Needed: 5,000 housings a year that carry a servo motor's power receptacle above its frame, keep out water and connect the receptacle to earth. From an origin on the frame's flat top, at the foot of the plug face, with x toward the plug and z up, M4 threads lie at (-37, 27) and (-9, -27), three 2.5 mm leads rise from a 16 mm hole at (-18, 9.5), a 9 mm high earth lug stands at (-14.5, -13), and a 1.5 mm gasket lies in a recess 1.2 mm deep, 43.5 mm long and 44 mm wide, which starts at x = 0.2 and has its two front corners rounded to 8.2 mm; the frame ends 16 mm from the origin in the direction 55° from x toward y, where a separate bracket continues flush. The receptacle has a 41.3 mm square flange, M3 screws on a 31.75 mm square and a 31.8 mm tail, its plug's 40.5 mm nut must clear the frame, and there is 60 mm of height.

A hollow box with 3.2 mm walls suits die casting in A380. It narrows upward, and the back leans 20°, so the core and the die draw easily.

The receptacle's centre is 26.3 mm up, which leaves 6 mm under the plug's nut. The box is 47 mm high, just enough for the flange. Columns behind the face give the M3 threads 6 mm of depth. A 39.4 mm gasket recess stays inside those screws, so they can't leak.

Two ears take the M4 screws outside the foot gasket and clamp metal on metal. Their spot faces are bare, so toothed washers bite in and earth the housing.

One corner of the foot reaches about 2 mm past the frame's end. It is relieved by 0.6 mm there, or the housing could rest on the bracket and not press its gasket evenly.

CAD program (CadQuery, mm):

```python
"""Connector base."""

from math import cos, radians, tan
import cadquery as cq

PITCH = {2.5: 0.45, 3: 0.5, 4: 0.7, 5: 0.8}
CLEARANCE = {2.5: 2.9, 3: 3.4, 4: 4.5, 5: 5.5}
STOCK = 0.6
CORE_DRAFT = 3
MOULD_DRAFT = 1
FRAME_END_AT = 223
HOOD_PLACE, HOOD_ANGLE, HOOD_H, HOOD_L, HOOD_W, HOOD_LEAN, HOOD_EDGE_R = (24.5, 207), 35, 47, 26, 42, 20, 4
HOOD_WALL, HOOD_FACE_T, HOOD_COLUMN, HOOD_EAR_R, HOOD_EAR_T = 3.2, 3.5, (10, 25), 5.5, 6.5
HOOD_EARS = ((-37, 27), (-9, -27))
HOOD_RELIEF = 0.6
POWER_H = 26.3
POWER_HOLES = 31.75
POWER_HOLE_D = 32.2
POWER_THREAD = 6
POWER_HOLE_L = 12
LOCK_WASHER_T = 0.5
SPOT_FACE_D = 9
GASKET_SEAT = 1.2
POWER_GASKET = (32.4, 37.4, 39.4)
HOOD_FOOT_L = HOOD_L + HOOD_H * tan(radians(HOOD_LEAN))
HOOD_FOOT_W = HOOD_W + 2 * HOOD_H * tan(radians(MOULD_DRAFT))


def lean(height, angle=CORE_DRAFT):
    return height * tan(radians(angle))


def drill_depth(m, thread):
    return thread + 1.6 * PITCH[m]


def tapped(m, thread):
    """A blind threaded hole from z = 0 downward, with the point of a 140 degree drill."""
    r, depth = round(m - PITCH[m], 2) / 2, drill_depth(m, thread)
    return (
        cq.Workplane("XZ")
        .polyline([(0, 0), (m / 2, 0), (m / 2, -thread), (r, -thread), (r, -depth), (0, -depth - lean(r, 20))])
        .close()
        .revolve()
    )


def hood_room_section(z):
    """The inside of the connector base at that height; two columns behind the face take the receptacle's screws."""
    back = -HOOD_FOOT_L + HOOD_WALL / cos(radians(HOOD_LEAN)) + lean(z, HOOD_LEAN)
    slant = lean(z, 1.5)
    side, column, gap, face = HOOD_FOOT_W / 2 - HOOD_WALL - slant, -HOOD_COLUMN[0] - slant, HOOD_COLUMN[1] / 2 + 1 - slant, -HOOD_FACE_T - slant
    half = [(back, side), (column, side), (column, gap), (face, gap)]
    points = [*half, *[(x, -y) for x, y in half[::-1]]]
    return (
        cq.Sketch()
        .polygon([*points, points[0]])
        .vertices("not >X")
        .fillet(2)
        .reset()
        .vertices(">X")
        .fillet(1.2)
        .reset()
        .moved(cq.Location((0, 0, z)))
    )


def hood_room():
    return (
        cq.Workplane("XY")
        .placeSketch(*[hood_room_section(z) for z in (-STOCK, HOOD_H - HOOD_WALL)])
        .loft(ruled=True)
        .faces(">Z")
        .edges()
        .fillet(0.8)
    )


def hood_outside():
    sections = []
    for z, length, width in ((-STOCK, HOOD_FOOT_L + lean(STOCK, HOOD_LEAN), HOOD_FOOT_W), (HOOD_H, HOOD_L, HOOD_W)):
        face = STOCK + lean(HOOD_H - z, MOULD_DRAFT)
        sections.append(cq.Sketch().rect(length + face, width).moved(cq.Location(((face - length) / 2, 0, z))))
    skin = (
        cq.Workplane("XY")
        .placeSketch(*sections)
        .loft(ruled=True)
        .edges()
        .filter(lambda e: e.Center().x < 0 and e.Center().z > 0)
        .fillet(HOOD_EDGE_R)
    )
    ears = (
        cq.Workplane("XY", origin=(0, 0, -STOCK))
        .pushPoints([(x, y * 0.88) for x, y in HOOD_EARS])
        .slot2D(2 * 0.12 * abs(HOOD_EARS[0][1]) + 2 * HOOD_EAR_R, 2 * HOOD_EAR_R, 90)
        .extrude(HOOD_EAR_T + STOCK, taper=CORE_DRAFT)
    )
    return skin.union(ears)


HOOD_RELIEF_Y = FRAME_END_AT - HOOD_RELIEF - HOOD_PLACE[1]

# The base ends at the planes z = 0 and x = 0
envelope = cq.Workplane("XY", origin=(-HOOD_H, 0, 0)).box(2 * HOOD_H, 2 * HOOD_W, 2 * HOOD_H, centered=(True, True, False))
relief = (
    cq.Workplane("XY", origin=(0, HOOD_RELIEF_Y, 0))
    .box(2 * HOOD_W, HOOD_W, HOOD_RELIEF, centered=(True, False, False))
    .rotate((0, 0, 0), (0, 0, 1), -HOOD_ANGLE)
)
hood = hood_outside().cut(hood_room()).intersect(envelope).cut(relief)

# Toothed washers bite into the bare spot faces, and earth the base through its two screws
hood = (
    hood.copyWorkplane(cq.Workplane("XY", origin=(0, 0, HOOD_EAR_T)))
    .pushPoints(HOOD_EARS)
    .cboreHole(CLEARANCE[4], SPOT_FACE_D, LOCK_WASHER_T, HOOD_EAR_T)
)

power_screw = tapped(3, POWER_THREAD).val()
hood = (
    hood.copyWorkplane(cq.Workplane("YZ", origin=(0, 0, POWER_H)))
    .cboreHole(POWER_HOLE_D, POWER_GASKET[2], GASKET_SEAT, POWER_HOLE_L)
    .copyWorkplane(cq.Workplane("YZ", origin=(0, 0, POWER_H)))
    .rarray(POWER_HOLES, POWER_HOLES, 2, 2)
    .cutEach(lambda loc: power_screw.moved(loc), True)
)

result = hood
```
